- Part of a robot joint's brake. It presses a wave washer down, and carries the release lever's pivots and a solenoid.
- Datum: the housing's flat deck and the joint's axis.
- Four M3 threads in the deck at radius 66, on the diagonals. The room ends at radius 70.5.
- The washer, 86 x 94, lies in a recess and pushes up with 260 N when level with the deck.
- Pin heads dip through the middle, out to radius 42.5.
- Lever: outer faces 98 apart, pivot axis at x = 34, 7 above the deck, pins of 2.
- Solenoid: 16 wide, its back at x = -57, from 18 to 40 above the deck, with M2 threads at 23 and 33. It pushes with a few newtons.
- 600 a year.

Lever and solenoid must keep their places relative to each other, so one blank carries both. I cut it from 2 mm S235, bend it and zinc plate it.

The ring's bore is 86: it covers the whole washer and clears the pin heads by 0.5. Four ears reach the M3 threads. Each takes 65 N, and 13 mm from the screw, where the ear meets the ring, the bending stress is about 110 MPa in a section 11.4 x 2.

Two tabs, 7 wide, stand up beside the lever with 0.3 of play on each side. Their pivot holes are reamed to 1.98 in line after bending, for pressed 2 mm pins, so bending errors don't tilt the axis. At the back, a 16 wide tongue turns up to 40 and takes the solenoid on two 2.4 holes.

The model, in build123d:

```python
"""Preload ring 32."""

import math
from dataclasses import dataclass
from build123d import *

PITCH = {2: 0.4, 3: 0.5, 4: 0.7, 5: 0.8, 6: 1, 8: 1.25, 10: 1.5, 12: 1.75}
CLEAR = {2: 2.4, 3: 3.4, 4: 4.5, 5: 5.5, 6: 6.6, 8: 9, 10: 11}


@dataclass(frozen=True)
class Bundle:
    contacts: int  # and wires, side by side, for each pole of the motor supply
    wire: str
    d: float
    grommet: int


TRUNK = Bundle(4, "AWG18", 6.8, 26)
BRANCH = Bundle(2, "AWG22", 4.4, 16)


@dataclass(frozen=True)
class Size:
    name: int
    ratio: int
    d: float  # across the seams
    hub: float  # mating face to the port's axis
    port: float  # axis to the port's face
    blend: float
    band: float  # width of the seam band and length of the spigot
    socket: float
    screw: int
    screws: int
    seam_screw: int  # lengths
    gear_screw: int
    gear_d: float
    gear_z: float
    gear_l: float
    gear_pcd: float
    spline_d: float
    spline_l: float
    spline_pcd: float
    flex_d: float
    plate: float
    bearing: int
    journal: float
    bearing_d: float
    stator_d: float
    stator_l: float
    stator_bore: float
    shaft_bore: float
    tube_d: float
    brake: float  # the radius from which the brake pack is laid out
    pivot_x: float  # of the brake's lever
    preload_r: float
    waves: int  # of the brake's wave washer
    wave_t: float
    hoop: float  # width of the ratchet's ring
    disc_t: float  # of the disc spring that presses it
    cap_post: int

    r = property(lambda s: s.d / 2 + 1)
    room = property(lambda s: s.r - CAST_WALL)
    post_r = property(lambda s: s.r - 9)
    board_r = property(lambda s: s.room - 1.2)
    notch_x = property(lambda s: s.board_r - s.band - 2)
    clip_x = property(lambda s: s.board_r - 4.8)  # the camera line's clip, on the notch's side
    plug_x = property(lambda s: s.tube_d / 2 + s.band - 2)  # the drive board's two line sockets, either side of the tube
    tail_d = property(lambda s: s.journal - 1)  # under rotor and ratchet
    slip_d = property(lambda s: s.tail_d + 2 * s.hoop)
    tip_d = property(lambda s: s.tail_d - 2)  # the seats of the two encoder rings, on shaft and tube
    neck_d = property(lambda s: s.tube_d - 2)
    line = property(lambda s: TRUNK if s.name == 32 else BRANCH)  # the one in its tube
    port_line = property(lambda s: BRANCH if s.name == 17 else TRUNK)
    motor_y = property(lambda s: s.post_r - s.band / 2)
    brake_x = property(lambda s: 8 - s.brake - SOLENOID_BACK)
    floor_z = property(lambda s: s.gear_z - FLANGE_WEB)
    race_z = property(lambda s: s.gear_z + s.spline_l + 2)
    brim_z = property(lambda s: s.gear_z + s.gear_l)
    seat_z = property(lambda s: s.brim_z + s.plate)
    stator_z = property(lambda s: s.seat_z + 1)
    wall_z = property(lambda s: s.stator_z + s.stator_l + 1)
    deck = property(lambda s: s.wall_z + END_WALL)
    lead_z = property(lambda s: s.wall_z - 6)
    encoder_z = property(lambda s: s.deck + RING_T + LOW_POST)
    neck_z = property(lambda s: s.encoder_z + BOARD_T + SENSOR_ROOM)
    drive_z = property(lambda s: s.encoder_z + BOARD_T + MID_POST)
    coupling_z = property(lambda s: s.drive_z + BOARD_T + min(s.cap_post - 3, 18))  # of the camera line's plug pair
    boss_z = property(lambda s: s.drive_z + BOARD_T + s.cap_post)
    top = property(lambda s: s.boss_z + CAP_WALL + NOTCH_DEPTH)
    rim_z = property(lambda s: s.hub + s.d / 2 + s.blend + 1)  # the slanted rim's highest point


SIZE_32 = Size(32, ratio=120, d=148, hub=87, port=93, blend=4.5, band=13, socket=136, screw=5, screws=12, seam_screw=12, gear_screw=45,
               gear_d=142, gear_z=9, gear_l=44, gear_pcd=132, spline_d=110, spline_l=15, spline_pcd=100, flex_d=82, plate=6,
               bearing=6809, journal=45, bearing_d=58, stator_d=115, stator_l=50, stator_bore=74, shaft_bore=35, tube_d=32,
               brake=34, pivot_x=34, preload_r=53, waves=8, wave_t=0.5, hoop=3, disc_t=0.8, cap_post=35)
CAST_WALL = 3.5
FLANGE_WEB = 11.5
END_WALL = 6
SENSOR_ROOM = 2
CAP_WALL = 2.3
NOTCH_DEPTH = 6
BOARD_T = 1.6
LOW_POST = 14
MID_POST = 8
RING_T = 2
LEVER_T = 1
RING_BORE = 9
DISC_R = 13
SOLENOID_BACK = 23
PIVOT_Z = 7
LEVER_Z = 10
SOLENOID_Z = 18
TAB_W = 7
PIVOT_D = 2
SOLENOID = (14, 16, 22)
X, Y, Z = Vector(1, 0, 0), Vector(0, 1, 0), Vector(0, 0, 1)


@dataclass
class Bore:
    """A drilled hole. With thread (its length), d is the thread's size."""
    at: Vector
    along: Vector
    d: float
    depth: float
    thread: float = 0
    sink: float = 0
    ream: bool = False
    fine: float = 0

    pitch = property(lambda b: b.fine or PITCH[b.d])
    core = property(lambda b: b.d - b.pitch if b.thread else b.d)


def polar(r, angle, z=0):
    return Vector(r * math.cos(math.radians(angle)), r * math.sin(math.radians(angle)), z)


def circle_of(count, r, z=0):
    """Evenly spaced points that straddle the x axis."""
    return [polar(r, (k + 0.5) * 360 / count, z) for k in range(count)]


def drill(bores):
    tools = []
    for b in bores:
        half = [(0, 0), (b.sink / 2, 0), (b.d / 2, (b.sink - b.d) / 2)] if b.sink else [(0, 0), (b.d / 2, 0)]
        if b.thread and b.thread < b.depth:
            half += [(b.d / 2, b.thread), (b.core / 2, b.thread), (b.core / 2, b.depth), (0, b.depth + 0.3 * b.core)]
        else:
            half += [(b.d / 2, b.depth), (0, b.depth)]
        tools.append(Plane(b.at, z_dir=b.along) * Solid.revolve(Face(Wire.make_polygon([(r, 0, z) for r, z in half])), 360, Axis.Z))
    add(tools, mode=Mode.SUBTRACT)


def fold(a, b, out, up, t, height):
    """A square bend with an inner radius of t, from the edge a to b of a sheet's inner face; its leg ends at height above that face."""
    a, b = Vector(a), Vector(b)
    with BuildSketch(Plane(a, out, out.cross(up))) as section:
        with Locations((0, t)):
            Circle(2 * t)
            Circle(t, mode=Mode.SUBTRACT)
            Rectangle(2 * t, 2 * t, align=(Align.MIN, Align.MAX), mode=Mode.INTERSECT)
        if height > t:
            with Locations((t, t)):
                Rectangle(t, height - t, align=Align.MIN)
    extrude(section.sketch, (b - a).length, dir=(b - a).normalized())


def solenoid_holes(s):
    return [Bore(Vector(-s.brake - SOLENOID_BACK - RING_T, 0, SOLENOID_Z + z), X, CLEAR[2], RING_T) for z in (5, 15)]


def pivot_holes(s, y, d, t):
    return [Bore(Vector(s.pivot_x, side * y, PIVOT_Z), -side * Y, d, t + 1, ream=True) for side in (-1, 1)]


def ring_pivots(s):
    return pivot_holes(s, s.brake + DISC_R + 2 * LEVER_T + 0.3 + RING_T, PIVOT_D - 0.02, RING_T)


s = SIZE_32

wing, tail, half = abs(ring_pivots(s)[0].at.Y) - 2 * RING_T, RING_T - s.brake - SOLENOID_BACK, SOLENOID[1] / 2
with BuildPart() as plate:
    with BuildSketch():
        Circle(s.preload_r)
        for angle in (45, -45):  # ears
            RectangleRounded(2 * s.post_r + 7.4, s.band - 1.6, 3.5, rotation=angle)
        with Locations((s.pivot_x, 0)):
            Rectangle(TAB_W, 2 * wing)
        Rectangle(-tail, 2 * half, align=(Align.MAX, Align.CENTER))
        Circle(s.brake + RING_BORE, mode=Mode.SUBTRACT)
        with Locations(*circle_of(4, s.post_r)):
            Circle(CLEAR[3] / 2, mode=Mode.SUBTRACT)
    extrude(amount=RING_T)
    for side in (-1, 1):  # tabs for the lever
        fold((s.pivot_x - TAB_W / 2, side * wing, RING_T), (s.pivot_x + TAB_W / 2, side * wing, RING_T), side * Y, Z, RING_T, LEVER_Z - RING_T)
    fold((tail, -half, RING_T), (tail, half, RING_T), -X, Z, RING_T, SOLENOID_Z + SOLENOID[2] - RING_T)
    drill(solenoid_holes(s) + ring_pivots(s))

result = plate.part
```
